A quick-release clamp holds a camera plate by its dovetail. A lever screw pushes this loose piece sideways against the plate's flank.

Measured from the plate's centreline and the clamp's floor:

- The flank leans inward at 60° to the floor. Its line passes 25.46 mm out at floor level and 22.75 mm at 4.7 mm height.
- The piece lies in a pocket 6 mm high with its back wall at 29.5 mm. The pocket's rounded ends leave 16 mm of length at 29 mm out.
- An M5 screw pushes from behind, 3 mm up, with up to 1,000 N.
- A fixed 2 mm pin comes down from the pocket's roof, 26 mm out, to 4 mm above the floor. It must keep the piece in when the plate is away, yet let it move 0.5 mm.
- The anodised plate slides in from either end and must not be scored.
- 200 a year.

Brass is softer than the plate's anodised surface, so the gib wears and the plate doesn't. It is milled from C360 block.

The front face copies the flank's 60° up to 4.7 mm, then rises straight to 5.8 mm, which leaves 0.2 mm under the pocket's roof. The back is flat at 29 mm, 0.5 mm short of the pocket's back wall. The pocket's ends are rounded to 10 mm radius and leave just 10 mm of length at that wall, so square back corners would strike them after only 0.3 mm when the screw is released. The gib's two upright back edges are therefore rounded to 2 mm radius, which frees the full 0.5 mm.

It is 14 mm long. Both ends of the flank have lead-ins of about 30°, 3.5 mm long, so an entering plate pushes the gib aside. That leaves at least 7 mm of full contact, and 1,000 N presses there with under 40 MPa.

A blind hole in the top, 3 mm wide and 2.2 mm deep, gives the pin 0.5 mm of play each way and 0.4 mm below its tip.

The model, in OpenSCAD:

```openscad
/* Gib. */

$fn = 96;

SHOE_FLOOR = 8;
SHOE_RAIL = 13.5;
GIB_L = 14;
GIB_BACK = 29;
GIB_H = 5.8;
GIB_CORNER = 2;  // radius of the upright back edges, which clears the pocket's rounded ends
GIB_PIN_X = 26;
GIB_HOLE = [3, 2.2];  // diameter, depth
PLATE_W = 50;
PLATE_LAND = 0.8;
FLANK = 60;
DOVETAIL_LEAD = [2, 3.5];  // lead-in at the ends of plate and gib, 30 degrees: across, along
eps = 0.01;

// Half width of the camera plate's dovetail at a height over its underside.
function plate_flank(z) = PLATE_W / 2 - (z - PLATE_LAND) / tan(FLANK);

RAIL_TIP = SHOE_RAIL - 0.8 - SHOE_FLOOR;
GIB_SECTION = [
    [plate_flank(0), 0],
    [GIB_BACK, 0],
    [GIB_BACK, GIB_H],
    [plate_flank(RAIL_TIP), GIB_H],
    [plate_flank(RAIL_TIP), RAIL_TIP]
];

// A hole down from the current place.
module drill(d, depth) {
    translate([0, 0, -depth])
        cylinder(d = d, h = depth + eps);
}

// The cutter of a dovetail's lead-in: the flank's inner corner lies at x on the
// underside, its end at y; the flank is fall high.
module dovetail_lead(x, y, fall) {
    across = DOVETAIL_LEAD[0];
    along = DOVETAIL_LEAD[1];
    translate([x, y - along, 0])
        rotate([0, 0, atan2(across, -along)])
            translate([0, along, 0])
                rotate([90, 0, 0])
                    linear_extrude(3 * along)
                        polygon([
                            [-eps / tan(FLANK), -eps],
                            [2 * along, -eps],
                            [2 * along, fall + eps],
                            [(fall + eps) / tan(FLANK), fall + eps]
                        ]);
}

// The gib from above, with its back corners rounded.
module gib_plan() {
    front = plate_flank(RAIL_TIP) - eps;
    hull() {
        translate([front, -GIB_L / 2])
            square([eps, GIB_L]);
        for (side = [-1, 1])
            translate([GIB_BACK - GIB_CORNER, side * (GIB_L / 2 - GIB_CORNER)])
                circle(GIB_CORNER);
    }
}

// The lock lever presses it on the plate's flank; a pin in its wide hole keeps it in when the plate is out
module gib() {
    difference() {
        intersection() {
            rotate([90, 0, 0])
                linear_extrude(GIB_L + 2 * eps, center = true)
                    polygon(GIB_SECTION);
            translate([0, 0, -eps])
                linear_extrude(GIB_H + 2 * eps)
                    gib_plan();
        }
        for (end = [0, 1])
            mirror([0, end, 0])
                dovetail_lead(plate_flank(0), GIB_L / 2, GIB_H);
        translate([GIB_PIN_X, 0, GIB_H])
            drill(GIB_HOLE[0], GIB_HOLE[1]);
    }
}

gib();
```
